A floor robot carries its lithium-ion pack in a well that opens downward. We need the cover that shuts it. Datum: the robot's centre, on the belly's surface; y is negative toward the front.

- The pack weighs 0.2 kg and rests on the cover, 2.5 mm above the belly's surface. The well's mouth is 76 × 40 mm, centred at (−14, −80.5).
- Two charging plates, 22 × 11 mm, show through at (±43, −111.5). Each has a 3 mm flange at its outer end that must be held up from below.
- Keep clear of the caster's opening, 45 mm across at (0, −125.5), and the side brush's hollow, 48 mm at (−88, −102).
- The belly is flat out to a radius of 135 mm. The opening for the roller guard begins at y = −57; tongues of the guard, 12 mm wide at x = ±73, reach y = −59.5.
- Nothing may stand below the belly. The chassis above can be shaped to suit.
- It forms part of the battery's fire enclosure. The owner may change the pack with a screwdriver.
- 300,000 a year.

The cover encloses lithium cells, so the material is PC-ABS of class V0. It is injection moulded as a flat plate 2.5 mm thick, which fills the height between belly and pack.

The plate is 144 mm wide and ends at y = −59.2. Its edge stays 2 mm outside the caster's opening and the brush's hollow, and 2 mm inside the flat belly's rim. Small notches at the rear corners clear the guard's tongues.

The windows are 22.8 × 11.4 mm. That leaves 0.4 and 0.2 mm round each charging plate, and the cover still laps under 2.6 mm of its flange.

Four screws hold it, at (±66, −66) and (±34, −123.5). A 2.4 mm head would leave almost nothing of a 2.5 mm plate, so each screw sits in a cup that rises to 4.4 mm. The head is sunk 2.6 mm deep, clear of the floor, and 1.8 mm of plastic remains under it.

CAD program (build123d, mm):

```python
"""Bottom cover. Shuts the battery well and has windows for the charging plates."""

import math
from build123d import *

SIDES = (1, -1)  # left, right
WALL = 2.5
DRAFT = 0.6
BIG_BOSS = 6
BIG_CLEAR = 3.2
R_BODY = 165.5
R_BELLY = 135
CASTER_Y = -125.5
CASTER_WELL_D = 45
DECK_END = -89
LATCH_W = 8
LATCHES = [(s * 73, -1) for s in SIDES] + [(s * 58, 1) for s in SIDES]  # x of the guard's tongues; -1 for those ahead of the roller, 1 for those behind it
OPENING = (DECK_END - 1.5, 97.5, -57.4, 2)
BRUSH_AT = (-88, -102)
SCOOP_D = 48
BOTTOM_HALF, BOTTOM_BACK, BOTTOM_SCREWS = 72, -59.2, [(s * x, y) for x, y in ((66, -66), (34, -123.5)) for s in SIDES]
CUP_D = 8.6
CUP_DEPTH = 2.6
CUP_H = 4.4
PLATES = [(s * 43, -111.5) for s in SIDES]
PLATE_L = 22
PLATE_W = 11


def box(x0, x1, y0, y1, r=0):
    with BuildSketch() as outline:
        with Locations(((x0 + x1) / 2, (y0 + y1) / 2)):
            RectangleRounded(abs(x1 - x0), abs(y1 - y0), r) if r else Rectangle(abs(x1 - x0), abs(y1 - y0))
    return outline.sketch


def pads(places, w, h, r=0):
    with BuildSketch() as outline:
        with Locations(*places):
            RectangleRounded(w, h, r) if r else Rectangle(w, h)
    return outline.sketch


def discs(spots, d):
    with BuildSketch() as outline:
        with Locations(*spots):
            Circle(d / 2)
    return outline.sketch


def grown(outline, by):
    return Sketch([Face(f.outer_wire().offset_2d(by, Kind.INTERSECTION)) for f in outline.faces()])


def pull(outline, z0, z1, draft=DRAFT, mode=Mode.ADD, plane=Plane.XY):
    """The outline at z0, extruded to z1: it narrows on the way by the draft, or widens if that is negative."""
    if draft < 0:
        return pull(grown(outline, abs(z1 - z0) * math.tan(math.radians(-draft))), z1, z0, -draft, mode, plane)
    feature = extrude([f if f.normal_at().Z > 0 else -f for f in outline.faces()], abs(z1 - z0), taper=draft, mode=Mode.PRIVATE)
    solids = [s if s.center().Z * (z1 - z0) > 0 else s.mirror(Plane.XY) for s in feature.solids()]
    return add([s.moved(plane.offset(z0).location) for s in solids], mode=mode)


def cut(outline, z0, z1, draft=DRAFT, plane=Plane.XY):
    return pull(outline, z0, z1, draft, Mode.SUBTRACT, plane)


def posts(spots, d, root, tip, draft=DRAFT, mode=Mode.ADD, plane=Plane.XY):
    """Round posts, d across at the tip, that thicken toward the root."""
    wide = d + 2 * abs(tip - root) * math.tan(math.radians(draft))
    low, high = (wide, d) if tip > root else (d, wide)
    with Locations(*[plane.location * Pos(x, y, (root + tip) / 2) for x, y in spots]):
        return Cone(low / 2, high / 2, abs(tip - root), mode=mode) if draft else Cylinder(d / 2, abs(tip - root), mode=mode)


def holes(spots, d, z0, z1, draft=0, plane=Plane.XY):
    return posts(spots, d, z0, z1, draft, Mode.SUBTRACT, plane)


def bottom_outline(by=0):
    with BuildSketch() as outline:
        add(box(-BOTTOM_HALF - by, BOTTOM_HALF + by, -R_BODY, BOTTOM_BACK + by, 4))
        Circle(R_BELLY - 2 + by, mode=Mode.INTERSECT)
        add(discs([(0, CASTER_Y)], CASTER_WELL_D + 4 - 2 * by), mode=Mode.SUBTRACT)
        add(discs([BRUSH_AT], SCOOP_D + 4 - 2 * by), mode=Mode.SUBTRACT)
    return outline.sketch


with BuildPart() as cover:
    pull(bottom_outline(), 0, WALL, 0)
    cut(pads(PLATES, PLATE_L + 0.8, PLATE_W + 0.4), 0, WALL, 0)
    posts(BOTTOM_SCREWS, CUP_D, 1, CUP_H)
    holes(BOTTOM_SCREWS, BIG_CLEAR, 0, CUP_H)
    holes(BOTTOM_SCREWS, BIG_BOSS, 0, CUP_DEPTH)
    cut(pads([(x, OPENING[2]) for x, way in LATCHES if way < 0], LATCH_W + 5, 6), 0, WALL, 0)

result = cover.part
```
